An outdoor robot has a hollow keel with a service opening in its flat underside, 84 mm above gravel. This part closes the opening.

- Opening: 86 × 264 mm with 10 mm corners; its middle is the datum.
- Ten M4 nuts sit in the keel at x ±53 and y 0, ±71 and ±142 mm.
- A closed-cell sponge frame lies between keel and cover. Spacers 8 mm across on the screws hold the gap at 4 mm. The sponge pushes back with about 0.05 N/mm² and has 2 mm of squeeze to lose.
- A one-way rubber drain valve snaps into a 12 mm hole in 3 mm sheet. It belongs in the middle.
- The keel is 140 mm wide and 580 mm long; stay within it.
- Rain, splashes and thrown stones; IP55.
- 300 a year.

The cover has to keep the sponge squeezed between screws, and it has to be flat. Laser-cut 5052 sheet does both without a tool, and resists weather under a powder coat.

The outline of 124 × 304 mm gives the sponge a seat 19 to 20 mm wide, with the screws inside it. The drain valve's groove fits 3 mm sheet, and stiffness agrees. The longest free span is 106 mm, across each end. There the sponge loads a 20 mm strip with 1 N/mm. Taken as simply supported, it bows 0.5 mm, which leaves 1.5 of the 2 mm squeeze. Sheet of 1.5 mm is eight times as soft, and the sponge would lose most of its squeeze there.

The ten screw holes are 4.5 mm, for M4. The 12 mm drain hole lies in the middle. Corners have 9 mm radii, and the edges are brushed so that the coat holds on them.

The model, in CadQuery:

```python
"""Belly cover. Behind it lie the motors' plugs, the screws of the charging blades, and their actuator."""

import cadquery as cq

CLEAR = {2: 2.4, 3: 3.4, 4: 4.5, 5: 5.5, 6: 6.6, 8: 9}
SHEET = 3
BELLY = (124, 304)
BELLY_SCREW_X = 53
BELLY_SCREW_YS = (-142, -71, 0, 71, 142)
KEEL_DRAIN_D = 12
SIDES = (-1, 1)

BELLY_HOLES = [(side * BELLY_SCREW_X, y) for side in SIDES for y in BELLY_SCREW_YS]

cover = (
    cq.Workplane("XY")
    .rect(*BELLY)
    .extrude(SHEET)
    .edges("|Z")
    .fillet(9)
    .faces(">Z")
    .workplane(origin=(0, 0, SHEET))
    .pushPoints(BELLY_HOLES)
    .hole(CLEAR[4])
    .faces(">Z")
    .workplane(origin=(0, 0, SHEET))
    .hole(KEEL_DRAIN_D)
)

result = cover
```
